A sheet-steel connector box is screwed to the cast cable duct at the back of a robot's base. Please design the seal between them, to IP54 against coolant mist and oil.

Measure from the centre of the cable opening, which is 64 × 56 with 12 mm corners in both neighbours. The duct's face is about 100 wide at its top, 46 above the centre, with 7 mm corners. It widens slightly downward and runs on to the floor. Four M6 screws sit on 82 × 70. An earth screw sits 41 to the side and 17 up.

Each of the five screws passes a steel ring, 12 across and 1.2 thick, which carries the clamping load from metal to metal. The rings fix the gap. We need 300 a year.

The seal is soft closed-cell NBR sponge, 2 mm thick, which withstands oil. The rings hold the gap at 1.2 mm beside the screws, so there it is pressed by 0.8, two fifths of its thickness.

Solid NBR sheet of 1.5 mm, pressed by 0.3, would fall short between the upper two screws, 82 mm apart. Solid rubber pressed by a fifth pushes back with at least 1 N/mm², or 17 N per mm of length on the 17 mm strip above the opening. A 40 mm band of the box's 1.52 mm sheet, clamped at both screws, would bow by 17 × 82⁴ / (384 × 210,000 × 11.7) = 0.8 mm under that. This is more than the whole squeeze of 0.3, so the rubber midway would hardly be pressed and IP54 would not be assured.

The sponge pushes back with only about 0.1 N/mm², a tenth of that, which bows the box by less than 0.1 mm. Midway it is still pressed by at least 0.7.

The outline is 100 × 90 with 7 mm corners, which follows the top of the duct's face and stops 1 mm short of its upper edge. The opening repeats the 64 × 56 of the neighbours, so no rubber stands in the way of the cables.

Five 12 mm holes fit round the rings, which keeps rubber out from under the screws. The narrowest rubber is 3 mm, between a hole and the opening and between a hole and the side. It is a flat shape with no small webs, so a steel-rule die cuts it in one stroke.

The part in FreeCAD (millimetres):

```python
"""Duct gasket."""

import FreeCAD as App
import Part
from FreeCAD import Vector

SPONGE = {1.2: 2.0}  # a soft gasket's gap, and the closed-cell NBR sponge that is squeezed into it; solid rubber would bow the box


def corners_of(w, h, x=0.0, y=0.0):
    return [(x + i * w / 2, y + j * h / 2) for i, j in ((1, 1), (-1, 1), (-1, -1), (1, -1))]


DUCT_WIDTH, DUCT_TOP = 100, 124
DUCT_WAY = (64, 56, 78)  # width, height, middle
DUCT_TAPS = corners_of(82, 70)
DUCT_EARTH = (-41, -17)
BOX_GASKET = 1.2
EARTH_BOND = (-DUCT_EARTH[0], -DUCT_EARTH[1])
BOX_SPACER_D = 12


def rounded_block(width, height, radius, thick):
    block = Part.makeBox(width, height, thick, Vector(-width / 2, -height / 2, 0))
    upright = [e for e in block.Edges if e.BoundBox.ZLength > thick / 2]
    return block.makeFillet(radius, upright)


thick = SPONGE[BOX_GASKET]

gasket = rounded_block(DUCT_WIDTH, 2 * (DUCT_TOP - DUCT_WAY[2]) - 2, 7, thick)
gasket = gasket.cut(rounded_block(DUCT_WAY[0], DUCT_WAY[1], 12, thick))
for x, y in [*DUCT_TAPS, EARTH_BOND]:
    gasket = gasket.cut(Part.makeCylinder(BOX_SPACER_D / 2, thick, Vector(x, y, 0)))

result = gasket
Part.show(result)
```
